- Turns a light touch from a finger or toy car into a press on a small switch.
- Datum: the switch's middle on its board; the touched end points to -x.
- Switch body: 12 mm square, 3.7 high. Its stem has a round rim 6.8 across with its top at z = 4.3, and a 3.8 square head up to z = 7.3. It closes at 2.6 N after 0.3 of straight travel, and springs back.
- Pivot: a steel pin, 2 across and 8 long, along y at x = 10, z = 4. It sits in a 4.2 mm post that rises to z = 8.9.
- The touch area should reach at least 35 from the switch. There, 0.7 N and 2 mm should be enough.
- The worst press at the end is 5.5 N; beyond that the whole lever lifts from its tray.
- Used indoors by children; 5,000 a year.

The pin is 10 mm from the stem, so a touch at 35 from the switch acts 45 mm from the pin. There the switch closes at 2.6 x 10 / 45 = 0.58 N. The paddle swings 0.3 x 45 / 10 = 1.35 mm and bends by about 0.4 mm, 1.75 mm in all, inside both limits. At the paddle's end, 51 mm from the pin, 0.51 N is enough, but the travel is about 2.1 mm: 1.5 of swing and 0.6 of bending.

Two cheeks under the plate straddle the post and turn on the pin in 2.2 mm holes. Their rounded noses press the stem's rim on both sides of its square head, so the stem goes down nearly straight. A 6 mm eye in the plate clears the head.

The plate is 1.6 mm thick, 15 mm wide at the head and 12.5 mm at the tail. It steps down 2.6 mm beyond the switch. At the foot of that step, 5.5 N acts on 26.5 mm: 146 N mm over 5.3 mm³ is 27 MPa, below ABS's yield of about 40.

Moulding in ABS makes plate and cheeks in one piece. The parting follows the cranked underside, and a slide forms the pin's holes.

The part in CadQuery (millimetres):

```python
"""Paddle. A press of 0.5 N on its end closes the switch after about 2.1 of travel, bending included; at about 5.5 N there the lever lifts out of its tray, with about 28 N on the switch. A harder press nearer the switch can load it more."""

import math

import cadquery as cq

RIB_DRAFT = 0.5
PLAY = 0.1
RIB_T = 1.2
SWITCH = 12
STEM_RIM = 4.3
STEM_TOP = 7.3
PADDLE_T, PADDLE_HEAD, PADDLE_TAIL_W, PADDLE_RAMP, PADDLE_DROP, PADDLE_REACH = 1.6, 15, 12.5, 7, 2.6, 41
PADDLE_EYE = 6
HINGE_X = 10
HINGE_Z = 4
HINGE_PIN = 2
CHEEK_Y, CHEEK_NOSE, KNUCKLE = 2.9, 3, 4.4  # two cheeks under the paddle turn on the pin and bear on the stem's rim


def paddle_crank():
    """The paddle's underside, from its head to its tail."""
    head, low = PADDLE_HEAD / 2, STEM_TOP - PADDLE_DROP
    return [(head, STEM_TOP), (-head, STEM_TOP), (-head - PADDLE_RAMP, low), (-PADDLE_REACH, low)]


def cheek_back():
    """The cheeks' upper edge, from the paddle's head down to the knuckle."""
    return [
        (PADDLE_HEAD / 2, STEM_TOP),
        (HINGE_X + KNUCKLE / 4, HINGE_Z + KNUCKLE / 2),
        (HINGE_X + KNUCKLE / 2, HINGE_Z + KNUCKLE / 4),
        (HINGE_X + KNUCKLE / 2, HINGE_Z),
    ]


crank = paddle_crank()
widths = (PADDLE_HEAD, PADDLE_HEAD, PADDLE_TAIL_W, PADDLE_TAIL_W)
side = [(x, w / 2) for (x, _), w in zip(crank, widths)]

low = STEM_TOP - PADDLE_DROP
dip = low - STEM_RIM
nose = math.sqrt(dip * (CHEEK_NOSE - dip))  # half the nose's width where it leaves the cheeks' lower edge
back = cheek_back()[::-1]

ribs = (
    cq.Workplane(cq.Plane(origin=(0, 0, STEM_TOP), xDir=(1, 0, 0), normal=(0, 0, -1)))
    .pushPoints([(0, -CHEEK_Y), (0, CHEEK_Y)])
    .rect(2 * PADDLE_REACH, RIB_T)
    .extrude(STEM_TOP, taper=RIB_DRAFT)
)
cheeks = (
    cq.Workplane("XZ")
    .moveTo(*crank[2])
    .lineTo(-nose, low)
    .threePointArc((0, STEM_RIM), (nose, low))
    .lineTo(SWITCH / 2, low)
    .lineTo(HINGE_X - KNUCKLE / 2, HINGE_Z)
    .threePointArc((HINGE_X, HINGE_Z - KNUCKLE / 2), back[0])
    .lineTo(*back[1])
    .lineTo(*back[2])
    .lineTo(*back[3])
    .lineTo(*crank[1])
    .close()
    .extrude(PADDLE_HEAD, both=True)
    .intersect(ribs)
)

plan = (
    cq.Workplane("XY")
    .polyline(side + [(x, -y) for x, y in reversed(side)])
    .close()
    .extrude(2 * STEM_TOP)
    .edges("|Z").edges("<X").fillet(4)
    .edges("|Z").edges(">X").fillet(2)
)
eye = cq.Workplane("XY", origin=(0, 0, STEM_TOP)).circle(PADDLE_EYE / 2).extrude(PADDLE_T)
cheek_holes = (
    cq.Workplane("XZ")
    .moveTo(HINGE_X, HINGE_Z)
    .circle(HINGE_PIN / 2 + PLAY)
    .extrude(PADDLE_HEAD / 2, both=True)
)
paddle = (
    cq.Workplane("XZ")
    .polyline(crank + [(x, z + PADDLE_T) for x, z in reversed(crank)])
    .close()
    .extrude(PADDLE_HEAD, both=True)
    .intersect(plan)
    .cut(eye)
    .union(cheeks)
    .cut(cheek_holes)
)

result = paddle
```
